The valve of a drone's granule spreader shuts two outlets together and meters the flow. Datum: the spreader floor's underside, z up, on the disc's axis; angles run anticlockwise from above.

The outlets are ring sectors from 25 to 55 mm radius, 75° long, centred at 90° and 270°. Three fixed spacers, 4.5 mm thick, guide the valve at 63 mm radius, at 60°, 180° and 300°. Their 9 mm flanges leave 4.5 mm under the floor.

A servo's pinion drives it: module 2, 24 teeth, 20°, axis at x = −96, 2 N m at stall, 240° of turn. Opening is anticlockwise.

In the middle turns a motor of 23.2 mm radius, from z = −4.5 down. Vanes sweep 15 mm below the floor. Granules up to 6 mm, sticky when damp, must not jam it. 60 a year.

One ring with two blades moves both outlets alike. It has 72 teeth on the pinion's 24, so 240° becomes 80° and the servo's 2 N m becomes 6 N m, which helps against damp granules.

The blades are 85° long: shut, they overlap each outlet by 5° at both ends; after 80° the outlets are fully clear. They stop at 24 mm radius, 0.8 mm from the motor.

The ring is 4 mm thick, with 0.5 mm of play above the spacers' flanges. It hangs on them in three curved slots, 4.9 mm wide. A rim, 8 mm deep in all, runs just inside the slots; it stiffens the ring and keeps granules out of them.

Only 22 teeth are cut, since no more ever meet the pinion. At stall they carry 2 / 0.024 = 83 N, about 24 MPa at the root, half of what PA12 bears. A hard jam could still hurt them. Sintering needs no tool, and nylon shrugs off fertiliser.

The part in build123d (millimetres):

```python
"""Gate. Its top face lies on z = 0; it turns about the disc's axis, on the three spacers in its slots."""

import math
from build123d import *

THROAT_R = (25, 55)
THROATS = (90, 270)
GATE_T = 4
GATE_ARC = 85
GATE_RANGE = 80
GATE_LAP = 1
GATE_RIM = (2.3, 4)
GEAR_MODULE = 2
GATE_TEETH = 72
BACKLASH = 0.4
GUIDE_R, GUIDE_ANGLES, GUIDE = 63, (60, 180, 300), (3, 4.5, GATE_T + 1.5, 9)  # flanged spacers in its slots: bore, outside, length, flange
UP = (0, 0, 1)
DOWN = (0, 0, -1)
ON_FLOOR = (Align.CENTER, Align.CENTER, Align.MIN)


def polar(radius, angle):
    return radius * math.cos(math.radians(angle)), radius * math.sin(math.radians(angle))


def holes(diameter, depth, places, way=DOWN):
    with Locations(*[Plane(place, z_dir=way) for place in places]):
        Cylinder(diameter / 2, depth, align=ON_FLOOR, mode=Mode.SUBTRACT)


def bosses(diameter, height, places, way=UP):
    with Locations(*[Plane(place, z_dir=way) for place in places]):
        Cylinder(diameter / 2, height, align=ON_FLOOR)


def sector(inner, outer, angle, arc, z=0):
    """A sketch of a part of a ring, whose middle lies at the angle."""
    with BuildSketch(Plane.XY.offset(z)) as sketch:
        with BuildLine():
            near, far = [CenterArc((0, 0), radius, angle - arc / 2, arc) for radius in (inner, outer)]
            Line(near @ 0, far @ 0)
            Line(near @ 1, far @ 1)
        make_face()
    return sketch.sketch


def gear_outline(teeth, first=0, count=None):
    """A sketch of a 20 degree involute gear, with count teeth from the angle first on."""
    pitch = GEAR_MODULE * teeth / 2
    base, root, tip = pitch * math.cos(math.radians(20)), pitch - 1.25 * GEAR_MODULE, pitch + GEAR_MODULE

    def involute(radius):
        pressure = math.acos(min(base / radius, 1))
        return math.tan(pressure) - pressure

    def flank(radius, way):
        return polar(radius, way * math.degrees((math.pi * GEAR_MODULE - BACKLASH) / (4 * pitch) + involute(pitch) - involute(radius)))

    start = max(base, root)
    with BuildSketch() as tooth:
        with BuildLine():
            flanks = [Spline(*[flank(start + (tip - start) * k / 5, way) for k in range(6)]) for way in (-1, 1)]
            Line(flanks[0] @ 1, flanks[1] @ 1)
            Polyline(flanks[0] @ 0, flank(root - 1, -1), flank(root - 1, 1), flanks[1] @ 0)
        make_face()
    with BuildSketch() as gear:
        Circle(root)
        with PolarLocations(0, count or teeth, first, 360 * (count or teeth) / teeth):
            add(tooth.sketch)
    return gear.sketch


step, inside = 360 / GATE_TEETH, THROAT_R[1] + GATE_LAP / 2
ring = gear_outline(GATE_TEETH, 180 - GATE_RANGE - 2.5 * step, round(GATE_RANGE / step) + 6)
blades = [sector(THROAT_R[0] - GATE_LAP, inside + 1, angle, GATE_ARC) for angle in THROATS]
with BuildPart() as gate:
    extrude(ring, GATE_T, dir=DOWN)
    bosses(2 * (inside + GATE_RIM[0]), GATE_T + GATE_RIM[1], [(0, 0, 0)], DOWN)  # stiffens the ring, and keeps granules out of the slots
    holes(2 * inside, GATE_T + GATE_RIM[1], [(0, 0, 0)])
    for blade in blades:
        extrude(blade, GATE_T, dir=DOWN)
    with BuildSketch():
        for angle in GUIDE_ANGLES:
            SlotArc(Edge.make_circle(GUIDE_R, start_angle=-GATE_RANGE / 2 - 1, end_angle=GATE_RANGE / 2 + 1), GUIDE[1] + 0.4, rotation=angle - GATE_RANGE / 2)
    extrude(amount=-GATE_T, mode=Mode.SUBTRACT)

result = gate.part
```
